A trailer jack is wound by a shaft that runs level through its body and turns a pinion inside. Positions are from the body's middle. Bushings with a 25 mm bore support the shaft from 42 to 56 mm on both sides. The pinion, also bored 25 mm, is held by an upright 8 mm pin at 22 mm to the left.

On the right, the crank folds about a level 10 mm bolt at 119 mm. In use its 25.25 mm socket slides over the shaft's end and covers 132 to 153 mm. On the left, a coupling pipe takes a 10 mm bolt, also at 119 mm and 30 mm from the shaft's end. A user may push with 600 N on the grip, 336 mm off the axis and 436 mm out, in line with the crank's bolt. Salt and rain reach both ends. 4,000 a year.

The push twists the shaft with 202 N m and also bends it. At the crank's bolt the bending is 600 N x 317 mm = 190 N m. The bolt's hole lies in the plane of that bending, where it costs most: about 320 MPa, or 365 MPa together with the torsion. Structural steel would yield, so the shaft is 42CrMo4 at about 30 HRC.

It is 24.85 mm in diameter, which leaves play in the bushings after 12 µm of zinc. The pipe's bolt fixes the left end at 149 mm. The right end matches it and reaches 17 mm into the crank's socket, 4 mm short of its bottom. The length is 298 mm.

The right end has a 3 mm chamfer, to find the socket when the crank is pushed on. The left has 1 mm. The two bolt holes are 10.2 mm, level, and the pinion's pin has an upright 8 mm hole. The bar is sawn, its ends are turned, and the holes are drilled in a jig.

CAD program (CadQuery, mm):

```python
"""Cross shaft. Lies along x, about its middle. The free end's hole takes the coupling pipe to a second jack."""

import cadquery as cq

BORE = 25
PLAY = 0.15
SHAFT_L = 298
SHAFT_HOLE = 10.2
SHAFT_END = 30
END_CHAMFER = 1
LEAD_IN = 3  # on the crank's end of the shaft, to find the socket
BOLT_X = SHAFT_L / 2 - SHAFT_END
PINION_PIN_X = 22
PIN = 8

shaft = (
    cq.Workplane("YZ", origin=(-SHAFT_L / 2, 0, 0))
    .circle((BORE - PLAY) / 2)
    .extrude(SHAFT_L)
    .faces("<X")
    .edges()
    .chamfer(END_CHAMFER)
    .faces(">X")
    .edges()
    .chamfer(LEAD_IN)
)

bolt_holes = (
    cq.Workplane("XZ", origin=(0, BORE / 2, 0))
    .pushPoints([(-BOLT_X, 0), (BOLT_X, 0)])
    .circle(SHAFT_HOLE / 2)
    .extrude(BORE)
)
pin_hole = (
    cq.Workplane("XY", origin=(-PINION_PIN_X, 0, -BORE / 2))
    .circle(PIN / 2)
    .extrude(BORE)
)

result = shaft.cut(bolt_holes).cut(pin_hole)
```
